- One of two side plates that join a pair of load rollers into a rocking unit under a pallet truck's fork tip.
- Heights are from the floor, lengths from the pivot.
- Pivot axis at 55, in a flanged bush: 18 outside, flange 1 thick on the plate's outer side.
- Roller axles 50 either side of the pivot, at 37. Their ends are 16.04 in diameter and must not turn.
- Rollers are 74 in diameter. With their shims they are 82 wide; the fork's walls are 104.3 apart inside.
- The unit rocks 3° each way, then must stop against a flat steel bridge above it, underside at 71.5, reaching 28 either side of the pivot.
- Keep at least 15 off the floor.
- Load on the unit: 3.3 kN, half to each plate; on a sill one roller can take all of it.
- Needed: 1,200 a year.

Three holes and a top edge that acts as the stop: a flat plate does all of it. I cut it by laser from 9.53 mm S355 and ream the holes. That thickness and the 1 mm bush flange leave 0.6 mm to the fork's wall.

The top edge lies at 70 mm. Its flat part runs about 30 mm either side of the pivot, so it meets the bridge's edge at 3° and no separate stop is needed. From there the outline slopes down to the ends, 67 mm out. The lower edge is 20 mm above the floor, and all corners are rounded to 12 mm.

The axle holes are 16 mm, a press fit that ties the two plates together. On a level floor each roller puts 832 N on a plate, 50 mm from the pivot. The 26 mm of steel below the bush would carry that alone at 41,600/1,074 = 39 MPa.

CAD program (OpenSCAD, mm):

```openscad
// Tandem plate.

$fn = 96;
eps = 0.01;

T10 = 9.53;
PIVOT_Z = 55;
ROLLER_PITCH = 100;
ROLLER_D = 74;
AXLE_END = 16;
PIVOT_BUSH = [18, 12, 24, 1];  // outside, length, flange, its thickness
// the bridge ties the base's two cheeks, and the tandem's plates stop against it
TANDEM_TOP = 70;
BRIDGE_L = 56;

// The right half of an outline, and its left half after it.
function mirrored(points) = concat(
    points,
    [for (i = [len(points) - 1 : -1 : 0]) [-points[i][0], points[i][1]]]
);

module outline(points, r = 0) {
    offset(r = r) offset(delta = -r) polygon(points);
}

module holes(points, d) {
    for (p = points)
        translate([p[0], p[1], -eps]) cylinder(d = d, h = T10 + 2 * eps);
}

ROLLER_AXLES = [for (s = [-1, 1]) [s * ROLLER_PITCH / 2, ROLLER_D / 2]];

module plate() {
    difference() {
        linear_extrude(T10)
            outline(mirrored([
                [ROLLER_PITCH / 2 + 17, 20],
                [ROLLER_PITCH / 2 + 17, 50],
                [BRIDGE_L / 2 + 6, TANDEM_TOP]
            ]), 12);
        holes([[0, PIVOT_Z]], PIVOT_BUSH[0]);
        holes(ROLLER_AXLES, AXLE_END);
    }
}

plate();
```
